Design the seat that holds the root of one quadcopter arm between two flat plates 20 mm apart. The arm is a laminate tube, 18 mm square outside, and it lies along x. Datum: the middle of the seat's underside.

Two vertical M3 bolts at x = ±10 pass through both plates, the seat and the tube. Their holes in the plates and the tube are 3.2 mm. The tube is backed inside at the bolts, so it can be squeezed there. The bolts must grip the tube itself and not just the seat.

The rotor lifts 11.8 N at x = 242. A skidding landing pushes 30 N sideways on a foot at x = 196, 188 mm below the datum. The arm must not swing in plan, as the rotors' spacing depends on it. Mass counts. 400 a year.

The sideways push sets the shape: 30 N x 196 mm = 5.9 N·m, trying to swing the tube in plan. A channel with a wall on each side takes it. Over 38 mm of length that is 30 N x 215 / 38, or about 170 N, at the outer end. The foot is also 199 mm below the tube's axis, so the same push twists the tube with 6.0 N·m. The floor and the upper plate hold its flats against that: with 1.5 kN in each bolt, it would take 3 kN x 8 mm, or 24 N·m, to tip it.

I saw the piece from 6061-T6 channel and mill the socket to 18.1 mm. The 0.1 mm of play would let the rotor move 0.6 mm either way before the bolts are tight, but the 3.2 mm bolt holes allow far more: 242 x 0.4 / 20, or 4.8 mm either way. So a jig must hold the rotors' spacing while the bolts are tightened. Once they are tight, friction on the two plates holds arm and seat: 5.9 N·m over 20 mm is about 295 N at each bolt, which on two faces at a friction of 0.15 takes about 1 kN of clamp. An M3 bolt can give 1.5 kN. The walls are just under 2 mm thick.

The floor is 2 mm, which with the 18 mm tube fills the gap between the plates. The walls stop 0.2 mm below the tube's top, so the upper plate lands on the tube and the bolts squeeze it. An 11 mm window through each wall at each bolt saves about 2 g a piece. The mouth has a 0.3 mm chamfer to lead the tube in.

CAD program (FreeCAD, mm):

```python
"""Saddle."""

import FreeCAD as App
import Part
from FreeCAD import Vector

ARM = 18
SADDLE_LENGTH, SADDLE_WIDTH, SADDLE_FLOOR = 38, 22, 2
SADDLE_SOCKET, SADDLE_HEIGHT = ARM + 0.1, SADDLE_FLOOR + ARM - 0.2  # low walls let the bolts squeeze the tube
ROOT_BOLT_PITCH, SADDLE_WINDOW = 20, 11
M3_CLEAR = 3.2
EDGE_BREAK = 0.3

saddle = Part.makeBox(SADDLE_LENGTH, SADDLE_WIDTH, SADDLE_HEIGHT,
                      Vector(-SADDLE_LENGTH / 2, -SADDLE_WIDTH / 2, 0))
socket = Part.makeBox(SADDLE_LENGTH, SADDLE_SOCKET, ARM,
                      Vector(-SADDLE_LENGTH / 2, -SADDLE_SOCKET / 2, SADDLE_FLOOR))
saddle = saddle.cut(socket)

mouth = [e for e in saddle.Edges
         if abs(e.CenterOfMass.z - SADDLE_HEIGHT) < 1e-4
         and abs(abs(e.CenterOfMass.y) - SADDLE_SOCKET / 2) < 1e-4]
saddle = saddle.makeChamfer(EDGE_BREAK, mouth)

cutters = []
for s in (1, -1):
    x = s * ROOT_BOLT_PITCH / 2
    cutters.append(Part.makeCylinder(M3_CLEAR / 2, 2 * SADDLE_FLOOR, Vector(x, 0, -SADDLE_FLOOR / 2)))
    cutters.append(Part.makeCylinder(SADDLE_WINDOW / 2, 2 * SADDLE_WIDTH,
                                     Vector(x, -SADDLE_WIDTH, SADDLE_FLOOR + ARM / 2), Vector(0, 1, 0)))

result = saddle.cut(cutters)
Part.show(result)
```
